The clamp of a screen-lifting arm swings about a 20 mm pin at the foot of its post. Two side plates, 76.4 mm apart, form its frame, so 120 are used a year. Take the pin's centre as zero, with x toward the operator and z up. Two guide rods sit in sleeves 38 mm across at x 0, z −55 and −150. A second 20 mm pin, at x −144, z −124, takes the cylinder that leans the clamp; it loads each plate with up to 2.75 kN. A 16 mm adjusting screw runs in a 20 mm bush at x 70, z −102.5. The clamp carries 100 kg, works indoors, and should be light because it hangs at the end of a long arm.

Five bores have to be tied together with little weight, so I draw a round lobe about each and join them with tangents: 24 mm radius at the main pin, 33 mm at the rods and the screw, 20 mm at the cylinder's pin. That leaves 14 mm of steel round the main pin and the rod sleeves, and 10 mm at the cylinder.

The plate is 12 mm S355, laser cut. The arm out to the cylinder is the part that bends. At the edge of the rod lobe 2.75 kN acts at 111 mm on a section about 60 mm deep, which gives some 42 MPa. Pressure under the pin is 2,750 / (20 × 12) = 11 MPa.

The sleeve holes are 38.2 mm, with play for welding. The bush gets a press seat. Both plates' pin holes are reamed in line after welding, so the pins don't bind. The program shows the finished bores: the laser cuts pin holes and bush seats at 19.5 mm, and the seats are reamed in line too, because a laser can't hold a press fit.

CAD program (build123d, mm):

```python
"""Frame plate, drawn flat about the main pin: y here is the brief's z, and the thickness runs along z."""

import math
from build123d import *

PRESS = 0.03
WELD_PLAY = 0.2
PLATE_T = 12
TILT_PIN_D = 20
LEVER_AT = (-144, -124)
ROD_ZS = (-55, -150)
MID_Z = sum(ROD_ZS) / 2
ROD_SLEEVE = (38, 130)
SCREW_X = 70
NOSE_R = 33
LOBE_R = 33
SCREW_BUSH = (16, 20, 12, 24, 2)


def sin(degrees):
    return math.sin(math.radians(degrees))


def cos(degrees):
    return math.cos(math.radians(degrees))


RODS = [(0, z) for z in ROD_ZS]


def outline(points, plane=Plane.XY):
    with BuildSketch(plane) as sketch:
        with BuildLine():
            Polyline(*points, close=True)
        make_face()
    return sketch.sketch


def holes(spots, diameter):
    with Locations(*spots):
        Hole(diameter / 2)


def wrapped(circles):
    """The outline of a belt round circles (x, y, radius), which are listed anticlockwise."""
    with BuildSketch() as sketch:
        tangents = []
        for (x0, y0, r0), (x1, y1, r1) in zip(circles, circles[1:] + circles[:1]):
            angle = math.degrees(math.atan2(y1 - y0, x1 - x0) - math.acos((r0 - r1) / math.hypot(x1 - x0, y1 - y0)))
            tangents += [(x0 + r0 * cos(angle), y0 + r0 * sin(angle)), (x1 + r1 * cos(angle), y1 + r1 * sin(angle))]
        add(outline(tangents))
        for x, y, r in circles:
            with Locations((x, y)):
                Circle(r)
    return sketch.sketch


def nose():
    """The plate's round nose, about the adjusting screw."""
    with BuildSketch() as sketch:
        with Locations((SCREW_X, MID_Z)):
            Circle(NOSE_R)
            Rectangle(SCREW_X, 2 * NOSE_R, align=(Align.MAX, Align.CENTER))
    return sketch.sketch


with BuildPart() as piece:
    with BuildSketch():
        add(wrapped([(0, 0, 24), (0, ROD_ZS[0], LOBE_R)]))
        with Locations((0, MID_Z)):
            SlotCenterToCenter(ROD_ZS[0] - ROD_ZS[1], 2 * LOBE_R, rotation=90)
        add(wrapped([(0, MID_Z, NOSE_R), (*LEVER_AT, 20)]))
        add(nose())
    extrude(amount=PLATE_T)
    holes([(0, 0), LEVER_AT], TILT_PIN_D)
    holes([(SCREW_X, MID_Z)], SCREW_BUSH[1] - PRESS)
    holes(RODS, ROD_SLEEVE[0] + WELD_PLAY)

result = piece.part
```
